Nine of these terminals go into each motor, 180,000 a year. Each joins a winding lead below a board to the supply or voltage links above.

Heights are from the seat on which the links lie. The board is thermoset, pressed hot round the terminals. Its deck runs from 0.5 to 2.5 mm below the seat, and a boss 11 mm across continues down to 5.7 mm. The lead, AWG22, is soldered on underneath.

Above the seat come up to three links, each 0.8 mm thick, then a 0.5 mm washer, a 0.9 mm spring washer and an M4 nut 3.2 mm high. The supply cable passes over at 7.5 mm.

Terminals stand 18 mm apart, and different phases must stay 9.5 mm apart. The running current is 0.88 A. Installers tighten the nuts and tug at the cable; the terminal must neither turn nor pull out.

The fullest stack is 3 × 0.8 + 0.5 + 0.9 + 3.2 = 7.0 mm. The M4 end is 7.5 mm long, so it fills the nut and stops level with the cable's path.

A hexagon 7 mm across flats forms the seat. Its lower 3 mm are sunk in the board and stop it turning. Over the corners it measures 8.1 mm, which leaves 9.9 mm to the next terminal. The nut clamps the links against the hexagon, so tightening doesn't pull on the board. A tug on the cable does, and a groove in the 3.5 mm tail, filled by the moulding, resists it.

The tail ends 2.8 mm below the boss, so the lead's cup, 1.5 mm across and 2.5 mm deep, lies outside the moulding.

It is cold headed in C260 brass and its thread and groove rolled, since heading can't form an undercut. Turned from hexagon bar, more than half the metal would be chips.

The part in build123d (millimetres):

```python
"""Stud. Links and lugs are clamped on its hexagon; the groove anchors it in the board, and the lead is soldered into its tail."""

from build123d import *

M4 = 4
STUD_L = 7.5
STUD_HEX = 7
STUD_HEX_H = 3.5
M4_PITCH, M4_BLANK, TAIL_D, TAIL_END, TAIL_GROOVE, CUP_D, CUP_L = 0.7, 3.55, 3.5, -8.5, (2.8, -5, -4), 1.5, 2.5
FLIP = Rot(180, 0, 0)
FROM_FLOOR = (Align.CENTER, Align.CENTER, Align.MIN)


def turned(*outline):
    """The body that an outline of (radius, z) or (radius, z, corner radius) sweeps about z."""
    with BuildPart() as body:
        with BuildSketch(Plane.XZ) as section:
            Polygon(*[p[:2] for p in outline], align=None)
            for r, z, corner in (p for p in outline if len(p) == 3):
                fillet(section.vertices().sort_by_distance((r, z, 0))[0], corner)
        revolve(axis=Axis.Z)
    return body.part


def ring(bore, outside, height):
    return turned((bore / 2, 0), (outside / 2, 0), (outside / 2, height), (bore / 2, height))


def hexagon(across, height):
    with BuildPart() as prism:
        with BuildSketch():
            RegularPolygon(across / 2, 6, major_radius=False)
        extrude(amount=height)
    return prism.part


tail, (groove_d, groove_from, groove_to) = TAIL_D / 2, TAIL_GROOVE
with BuildPart() as stud:
    add(turned((0, TAIL_END), (tail, TAIL_END), (tail, -1), (M4_BLANK / 2, -1), (M4_BLANK / 2, M4_PITCH), (M4 / 2, M4_PITCH), (M4 / 2, STUD_L), (0, STUD_L)))
    with Locations(FLIP):
        add(hexagon(STUD_HEX, STUD_HEX_H))
    with Locations((0, 0, groove_from)):
        add(ring(groove_d, STUD_HEX, groove_to - groove_from), mode=Mode.SUBTRACT)
    with Locations((0, 0, TAIL_END)):
        Cylinder(CUP_D / 2, CUP_L, align=FROM_FLOOR, mode=Mode.SUBTRACT)

result = stud.part
```
